During vacuum filtration the open sample funnel needs a cover against dust. Heights are from the top of the funnel's rim, downwards.

- Rim: glass, 74 mm bore, lip 83 mm across with edges rounded to 1.5 mm. The lip keeps its width to 3 mm, then slopes in to 79 mm across at 5 mm.
- Stay on when the funnel is knocked or lifted, yet come off with one hand at under 10 N.
- Let in air as fast as liquid leaves, about 10 mL/s, with the cover fully on.
- Splashes of water, ethanol and solvents; autoclave at 121 °C.
- 5,000 a year.

A snap fit over rigid glass calls for a soft part, and silicone also stands the autoclave. The lid is compression moulded with a 2 mm top and a 1.9 mm skirt.

A closed bead under the lip would have to stretch all round at once. Twelve round pips catch instead, 0.7 mm under the lip, and the skirt can give between them. They stand only 0.8 mm proud, so the lid strips off its mould core with about 2 % of stretch. I estimate 4 N to remove it, to be tested on dry glass.

Air enters by a groove 3 mm wide and 0.6 mm deep, up the skirt and across the rim. At 10 mL/s the air moves at under 6 m/s, a loss of some tens of pascals. A tab 24 mm wide stands out 10 mm for peeling. Tab and groove each lie midway between two pips.

CAD program (FreeCAD, mm):

```python
"""Lid; z = 0 is the skirt's lower edge and z runs up, so the top of the funnel's rim is at z = 7."""

import FreeCAD as App
import Part
from FreeCAD import Vector

LIP_R = 41.5
LID_R, LID_H, LID_WALL, LID_PLAY = 43.5, 9, 2, 0.1
TAB_R = 12
TAB_REACH = 53.5
TAB_H = 2
TAB_EDGE = 0.6
PIPS, PIP_R, PIP_H, PIP_Z = 12, 2.5, 0.8, 2.4  # inside the skirt, they catch under the funnel's lip; their round is their lead-in
VENT_W, VENT_L, VENT_DEPTH = 3, 8, 0.6  # groove that lets air in between two pips and over the lip


def round_top(shape, height, radius):
    """The shape with all edges of its top face, at height, rounded."""
    return shape.makeFillet(radius, [e for e in shape.Edges if e.CenterOfMass.z > height - 0.001])


def turned(radius, height, rounding):
    return round_top(Part.makeCylinder(radius, height), height, rounding)


bore, ceiling = LIP_R + LID_PLAY, LID_H - LID_WALL

outer, inner = TAB_R - TAB_REACH, -TAB_R  # centres of the slot's ends
slot = Part.Wire([
    Part.LineSegment(Vector(inner, TAB_R, 0), Vector(outer, TAB_R, 0)).toShape(),
    Part.Arc(Vector(outer, TAB_R, 0), Vector(-TAB_REACH, 0, 0), Vector(outer, -TAB_R, 0)).toShape(),
    Part.LineSegment(Vector(outer, -TAB_R, 0), Vector(inner, -TAB_R, 0)).toShape(),
    Part.Arc(Vector(inner, -TAB_R, 0), Vector(0, 0, 0), Vector(inner, TAB_R, 0)).toShape(),
])
tab = round_top(Part.Face(slot).extrude(Vector(0, 0, TAB_H)), TAB_H, TAB_EDGE)
lid = tab.fuse(turned(LID_R, LID_H, LID_WALL)).removeSplitter()

# room for the funnel's lip
room = turned(bore, ceiling, 1)
pip = Part.makeSphere(PIP_R, Vector(bore - PIP_H + PIP_R, 0, PIP_Z))
room = room.cut([pip.rotated(Vector(0, 0, 0), Vector(0, 0, 1), (i + 0.5) * 360 / PIPS) for i in range(PIPS)])
vent = Part.makeBox(VENT_W, VENT_L, ceiling + VENT_DEPTH, Vector(-VENT_W / 2, bore + VENT_DEPTH - VENT_L, 0))
room = room.fuse(vent).removeSplitter()

result = lid.cut(room).removeSplitter()
Part.show(result)
```
